Two large bright studs hold the round sign of a children's cupboard and are meant to be seen. That makes 4,000 a year.

Take the sign's front face as datum. The sign is 9 mm thick, with a 12 mm hole right through. Behind it is the door. An M6 countersunk screw comes through the door from inside, and its tip stops 2 mm behind the datum. The screw has a locking patch that needs up to 3 Nm to turn, and the stud must not spin with it, since nobody can hold a smooth stud. It must draw the sign tight against the door.

When a child pushes the sign's top, each stud is pulled with 545 N. Small hands will touch it: no sharp rim, and no lead in the metal. The bedroom is dry, and the finish should stay bright under a damp cloth.

A smooth head cannot be held with a tool, so the grip is hidden in the sign. A knurled sleeve, 12.1 mm over the knurl, is pressed into the 12 mm hole. I estimate that it holds about 4 Nm in board, against 3 from the screw; a trial piece should confirm it.

The sleeve is 8.5 mm long, half a millimetre short of the sign's back, so the screw clamps the sign and not the stud against the door. The M6 thread is 8.5 deep and the screw engages 6.5 mm of it, more than its own diameter. The core hole runs 2 mm further, for the tap.

The head is 30 mm across and 7 high, with a 1 mm rim. It spreads 545 N over 594 mm² of sign, which is 0.9 MPa.

It is turned from unleaded mild steel S235 bar in one piece, then polished and plated with nickel and chrome.

The model, in CadQuery:

```python
"""Sign dome."""

import math

import cadquery as cq

CHAMFER = 0.5
M6 = 6
SLEEVE_D = 12.1
SLEEVE_L = 8.5
DOME_D = 30
DOME_H = 7
DOME_RIM = 1
DOME_R = ((DOME_D / 2) ** 2 + (DOME_H - DOME_RIM) ** 2) / (2 * (DOME_H - DOME_RIM))
SLEEVE_TAP, SLEEVE_DEEP = 8.5, 10.5  # the domes' thread and its core hole

half_angle = math.asin(DOME_D / 2 / DOME_R) / 2
arc_middle = (DOME_R * math.sin(half_angle), DOME_H - DOME_R * (1 - math.cos(half_angle)))

dome = (
    cq.Workplane("XZ")
    .moveTo(0, DOME_H)
    .lineTo(0, -SLEEVE_L)
    .lineTo(SLEEVE_D / 2, -SLEEVE_L)
    .lineTo(SLEEVE_D / 2, 0)
    .lineTo(DOME_D / 2, 0)
    .lineTo(DOME_D / 2, DOME_RIM)
    .threePointArc(arc_middle, (0, DOME_H))
    .close()
    .revolve(360, (0, 0), (0, 1))
    .faces("<Z")
    .edges()
    .chamfer(CHAMFER)
)

# tapped M6
sleeve_end = cq.Workplane("XY", origin=(0, 0, -SLEEVE_L))
dome = dome.cut(sleeve_end.circle(M6 / 2).extrude(SLEEVE_TAP))
dome = dome.cut(sleeve_end.circle((M6 - 1) / 2).extrude(SLEEVE_DEEP))

result = dome
```
